We need the lid for a survey drone's top deck. It keeps rain off the boards and holds the sensors' glass. Places are x/y from mid-body, y rearward; heights count from the belly.

- Tray below: corners ±34/-136.6, ±66.6/-104, ±66.6/100, ±48/119, all at height 20; from there the body's sides lean in 0.55°, which is 1.1 a side at the seam. Its seal meets you at 132. Ahead of y -104 the nose cover rises to 146.
- Eight tray posts end at 146.5: ±58.5/86, ±59.5/26, ±59.5/-36, ±56/-99.
- Upward glass at y 95: x ±50 (12 across), ±25.5 (19), ±6 (9.5).
- Side glass at height 139.5: y -64, 54 (12), -11, 1 (9.5). Rear glass, same height: x ±51 (12), ±6 (9.5).
- Beacon 12 at 0/13; button 15 at 0/56; USB-C at ±44/-11.
- Rack, M3: ±42/-47, ±41/-112.
- Fins reach 150.6 within x ±11, y -49 to -5.
- Blower intake duct: x ±31, y -129 to -58, rim at 148.2. Exhaust leaves at x ±39 to ±51, y 32 to 73.

20,000 a year.

The lid is mostly openings that must stay tight, so I mould it in PC-ABS, which is tough and takes glued glass well. The walls are 1.8 mm and the sides lean 0.55° for draft. Slides form the side and rear windows.

The fins reach 150.6, above a plain roof's ceiling at 148.7. A crown rises to 155 and leaves 152 inside. Nine lengthwise grooves thin its 3 mm skin to 1.6 mm and leave ribs between them, so the skin stays stiff without a thick section. Left solid, the crown's rear corners, round the outer upward glass, would be 6.3 mm thick against walls of 1.8 mm and sink as they cool. So they are hollowed from below to the 2.2 mm skin that the crown has round the lamps.

Each glass lies on a 1 mm ledge, which sets its depth and gives the glue a seat. The air mouths are sunk, with a 2.4 mm ledge for a mesh. A rib under the crown seats the intake duct.

Eight bosses hang down to the tray's posts, with the screw heads sunk. The rack's insert holes are blind, so they can't leak. They reach 146.2; front bosses that ended at 147, where the lid is cut for the nose cover, would let rain into the nose. So all four bosses run down to 145.1, which leaves a 1.1 mm floor; the nose cover is hollow there and clears the front two. The USB-C openings sit in recesses for flaps.

CAD program (CadQuery, mm):

```python
"""Top cover."""

from math import atan2, copysign, cos, radians, sin, tan
import cadquery as cq

SEAM_H = 132
EAVE_H = 147
ROOF_H = 150.5
CROWN_H = 155
SHELL_WALL = 1.8
FRONT_Y = -137.5
CHEEK_Y = -104
TAIL_Y = 119
TOP_PLAN = [(34, -136.6, 6), (66.6, CHEEK_Y, 6), (66.6, 100, 8), (48, TAIL_Y, 8)]
TOWER_FOOT_H, HULL_DRAFT = 20, 0.55
NOSE_SEAM = [(45, 33), (45, 97), (75, 118), (75, EAVE_H)]
EYE_H, SIDE_EYE_Y, SIDE_BASE, REAR_BASE, IR_PITCH = 139.5, -5, 118, 102, 12
UP_EYE_Y = 95
UP_BASE = 100
LAMP_BASE = 51
EYE_D = 12
IR_D = 9.5
LAMP_D = 19
BEACON_D = 12
SIDE_EYE_X, BEZEL_H, TAIL_EYES = 63.7, 1.2, [(REAR_BASE / 2, EYE_D, 114.2), (IR_PITCH / 2, IR_D, 116.1)]  # x, diameter, inner face
LEDGE_W, LEDGE_T = 1, 0.8  # under each window of the hull
BEACON_Y = 13
BUTTON_Y = 56
BUTTON_D = 15
COVER_SCREWS, COVER_SEAT_H = [(58.5, 86), (59.5, 26), (59.5, -36), (56, -99)], 146.5
GROOVES, GROOVE_PITCH, GROOVE_W = 9, 6.6, 3.2
RACK_HOLES = [(42, -47), (41, -112)]
INTAKE, OUTLET, PORT_X, PORT_Y = (3, 28, -126, -110), (39, 51, 32, 73), 44, -11
DUCT, DUCT_H = (-31, 31, -129.2, -58), (143.2, 148.2)
MESH_LEDGE = 2.4
FLAP_PLAN = [(-6, -24, 1.5), (3, -24, 2), (11, -14, 2), (11, 14, 2), (3, 24, 2), (-6, 24, 1.5)]
PLANES = {"z": ("XY", 1), "x": ("YZ", 1), "y": ("XZ", -1)}


def slope(angle):
    return tan(radians(angle))


def both(half):
    """The left half of an outline or a pattern, and its mirror image."""
    return [*half, *[(-p[0], *p[1:]) for p in reversed(half)]]


def rect(u0, u1, v0, v1, radius=0):
    return [(u0, v0, radius), (u1, v0, radius), (u1, v1, radius), (u0, v1, radius)]


def contour(corners, level=0, inset=0, axis="z"):
    """A closed wire through corners (u, v, radius), square to the axis at that level, drawn in by inset."""
    plane, sign = PLANES[axis]
    if sum(a[0] * b[1] - a[1] * b[0] for a, b in zip(corners, [*corners[1:], corners[0]])) < 0:
        corners = corners[::-1]
    points, bends = [cq.Vector(c[0], c[1], 0) for c in corners], []
    for k, point in enumerate(points):
        a, b = (point - points[k - 1]).normalized(), (points[(k + 1) % len(points)] - point).normalized()
        turn = atan2(a.cross(b).z, a.dot(b))
        point = point + cq.Vector(0, 0, 1).cross(a + b) * (inset / (1 + a.dot(b)))
        if len(corners[k]) > 2 and corners[k][2]:
            radius = max(corners[k][2] - inset * copysign(1, turn), 0.3)
            run = radius * tan(abs(turn) / 2)
            bends.append([point - a * run, point + (b - a).normalized() * (radius * (1 / cos(turn / 2) - 1)), point + b * run])
        else:
            bends.append([point])
    outline = cq.Workplane(plane).workplane(offset=sign * level).moveTo(bends[0][0].x, bends[0][0].y)
    for k, bend in enumerate(bends):
        if k:
            outline = outline.lineTo(bend[0].x, bend[0].y)
        if len(bend) == 3:
            outline = outline.threePointArc((bend[1].x, bend[1].y), (bend[2].x, bend[2].y))
    return outline.close()


def blend(*sections, axis="z"):
    """A ruled loft through sections (corners, level) or (corners, level, inset)."""
    return cq.Solid.makeLoft([contour(*section, axis=axis).val() for section in sections], True)


def stack(corners, *levels, axis="z"):
    """One outline lofted through levels (place, inset): draft, bevels and rounded edges."""
    return blend(*[(corners, *level) for level in levels], axis=axis)


def pad(corners, start, end, draft=0):
    """An extrusion from start to end that narrows by its draft."""
    if draft:
        return stack(corners, (start, 0), (end, abs(end - start) * slope(draft)))
    return contour(corners, start).extrude(end - start).val()


def coved(floor, inset, radius):
    """The levels of a pocket's rounded floor edge; the radius points from the floor to the mouth."""
    return [(floor + radius * (1 - sin(radians(angle))), inset + abs(radius) * (1 - cos(radians(angle)))) for angle in (0, 30, 60, 90)]


def turned(profile, u=0, v=0, axis="z"):
    """A profile (radius, place along the axis, corner radius) revolved about the axis through u, v."""
    plane, sign = PLANES[axis]
    solid = contour([(p[0], sign * p[1], *p[2:]) for p in profile], axis="y").revolve(360, (0, 0, 0), (0, 1, 0)).val()
    return solid.moved(cq.Location(cq.Plane.named(plane)) * cq.Location((u, v, 0)))


def post(u, v, d, start, end, draft=0):
    """A round boss or hole, d across at its start."""
    return turned([(0, start), (d / 2, start), (d / 2 - abs(end - start) * slope(draft), end), (0, end)], u, v)


def window_seat(u, v, d, face, axis="z", depth=2):
    """A window's opening with its ledge, which stands on the wall's inner face."""
    seat, bore = face + LEDGE_T, d / 2 - LEDGE_W
    inner, outer = face - depth, seat + 4
    return turned([(0, inner), (bore - (depth + LEDGE_T) * slope(HULL_DRAFT), inner), (bore, seat), (d / 2, seat), (d / 2 + 4 * slope(HULL_DRAFT), outer), (0, outer)], u, v, axis)


def group(solids):
    return cq.Workplane("XY").newObject(list(solids))


def pair(solid):
    """A feature of the left side, and its mirror image."""
    return group([solid, solid.mirror("YZ")])


def lean(height, wall=0):
    """A level of the lid, whose sides lean in as if from height 20, where the plan holds."""
    return height, wall + (height - TOWER_FOOT_H) * slope(HULL_DRAFT)


def nose_zone():
    return stack(both(NOSE_SEAM), (FRONT_Y - 10, 0), (CHEEK_Y, 0), axis="y")


def upright_windows(y):
    """Upward stereo pair, lamps and infrared pair: x, y, diameter."""
    return both([(UP_BASE / 2, y, EYE_D), (LAMP_BASE / 2, y, LAMP_D), (IR_PITCH / 2, y, IR_D)])


def crown_room():
    return stack(rect(-33.5, 33.5, -101, 80, 5), (ROOF_H - SHELL_WALL - 0.1, 0), *coved(CROWN_H - 3, 1.6, -1.2)[1:])


def mouth_bosses(mouth):
    x0, x1, y0, y1 = mouth
    return pair(pad(rect(x0 - 1.5, x1 + 1.5, y0 - 1.5, y1 + 1.5, 3), ROOF_H - 0.5, ROOF_H - 3.4, 2))


plan, ceiling = both(TOP_PLAN), ROOF_H - SHELL_WALL
crown = both([(30, -106, 5), (37, -96, 5), (37, 79, 2), (54, 81, 4), (58, 96, 5), (44, 111, 6)])

part = (
    cq.Workplane(obj=stack(plan, lean(SEAM_H), lean(EAVE_H), (ROOF_H - 1.2, 2.2), (ROOF_H, 4.8)))
    .union(stack(crown, (ROOF_H - 0.5, 0), (CROWN_H - 0.6, 3), (CROWN_H, 4.2)))
    .union(pair(turned([(0, 102), (7.4, 102), (7.2, 116, 0.8), (0, 116)], REAR_BASE / 2, EYE_H, "y")))  # rear stereo pods
    .union(pair(post(UP_BASE / 2, UP_EYE_Y, EYE_D + 5, ROOF_H - 0.5, CROWN_H - 0.3, 12)))
)
for y in (SIDE_EYE_Y - SIDE_BASE / 2, SIDE_EYE_Y + SIDE_BASE / 2):  # bezels of the side stereo pairs
    foot, rim = (rect(y - long, y + long, EYE_H - high, EYE_H + high, high - 0.2) for long, high in ((11, 6.95), (7, 6.8)))
    part = part.union(pair(blend((foot, SIDE_EYE_X + 1.4), (rim, SIDE_EYE_X + SHELL_WALL + BEZEL_H), axis="x")))
part = part.cut(stack(plan, lean(SEAM_H - 1, SHELL_WALL), lean(EAVE_H - 0.4, SHELL_WALL), (ceiling, 5))).cut(crown_room())

rib = (
    cq.Workplane(obj=stack(rect(*DUCT, 4), (DUCT_H[1], 0), (CROWN_H - 2.5, -0.1)))
    .cut(stack(rect(*DUCT, 4), (DUCT_H[1] - 1, 1.1), (CROWN_H, 1.3)))
    .cut(pad(rect(-40, 40, FRONT_Y, -100.6), ROOF_H - 0.5, CROWN_H))
)
part = (
    part.union(rib)  # seat of the air duct
    .cut(stack(crown[3:9], (ceiling - 0.1, 2), *coved(CROWN_H - 2.2, 3.6, -1.2)[1:]))  # hollow under the upward glass, out to the crown's rear corners
    .cut(pair(post(UP_BASE / 2, UP_EYE_Y, EYE_D + 1.2, ceiling - 0.1, CROWN_H - 2.2, 12)))  # and inside the outer glass's rim
)
for k in range(GROOVES):  # ribbed top
    x = (k - (GROOVES - 1) / 2) * GROOVE_PITCH
    part = part.cut(pad(rect(x - GROOVE_W / 2, x + GROOVE_W / 2, -97, 76, 1), CROWN_H + 0.1, CROWN_H - 1.4, 5))
part = (
    part.union(group(post(0, y, d + 5, CROWN_H - 2, CROWN_H + 0.2, 20) for y, d in ((BEACON_Y, BEACON_D), (BUTTON_Y, BUTTON_D))))
    .cut(group(window_seat(x, y, d, CROWN_H - 2, depth=5) for x, y, d in upright_windows(UP_EYE_Y)))
    .cut(group([window_seat(0, BEACON_Y, BEACON_D, CROWN_H - 1.2, depth=3), post(0, BUTTON_Y, BUTTON_D, CROWN_H + 1, ceiling - 1, 0.5)]))
)
for x0, x1, y0, y1 in (INTAKE, OUTLET):  # sunken air mouths, with a ledge for the mesh
    part = (
        part.union(mouth_bosses((x0, x1, y0, y1)))
        .cut(pair(stack(rect(x0, x1, y0, y1, 2), (ROOF_H + 1, -0.3), (ROOF_H - 2, 0))))
        .cut(pair(pad(rect(x0 + MESH_LEDGE, x1 - MESH_LEDGE, y0 + MESH_LEDGE, y1 - MESH_LEDGE, 1), ROOF_H, ROOF_H - 4)))
    )
seat = COVER_SEAT_H + 1.5
part = (
    part.cut(pair(stack([(PORT_X + x, PORT_Y + y, r) for x, y, r in FLAP_PLAN], (ROOF_H + 1, -0.4), (ROOF_H - 0.6, -0.3))))
    .cut(pair(pad(rect(PORT_X - 4, PORT_X + 4, PORT_Y - 7, PORT_Y + 7, 3), ROOF_H, ceiling - 1)))  # room for a USB-C plug
    .union(group(post(x, y, 7, ceiling + 0.5, COVER_SEAT_H, 2) for x, y in both(COVER_SCREWS)))
    .cut(group(turned([(0, seat - 2), (1.25, seat - 2), (1.25, seat), (2.3, seat), (2.4, CROWN_H), (0, CROWN_H)], x, y) for x, y in both(COVER_SCREWS)))
)
for offset, d, face in both([(SIDE_BASE / 2, EYE_D, SIDE_EYE_X + BEZEL_H), (IR_PITCH / 2, IR_D, SIDE_EYE_X)]):
    part = part.cut(pair(window_seat(SIDE_EYE_Y + offset, EYE_H, d, face, "x")))
part = (
    part.cut(group(window_seat(x, EYE_H, d, face, "y", face - 96) for x, d, face in both(TAIL_EYES)))
    .cut(nose_zone())
    .union(group(post(x, y, 7, ceiling + 0.5, ROOF_H - 5.4, 2) for x, y in both(RACK_HOLES)))  # blind seats of the inserts for an upper rack; the front two hang into the nose, so they follow its cut
    .cut(group(post(x, y, 4, ROOF_H, ROOF_H - 4.3) for x, y in both(RACK_HOLES)))
)

result = part
```
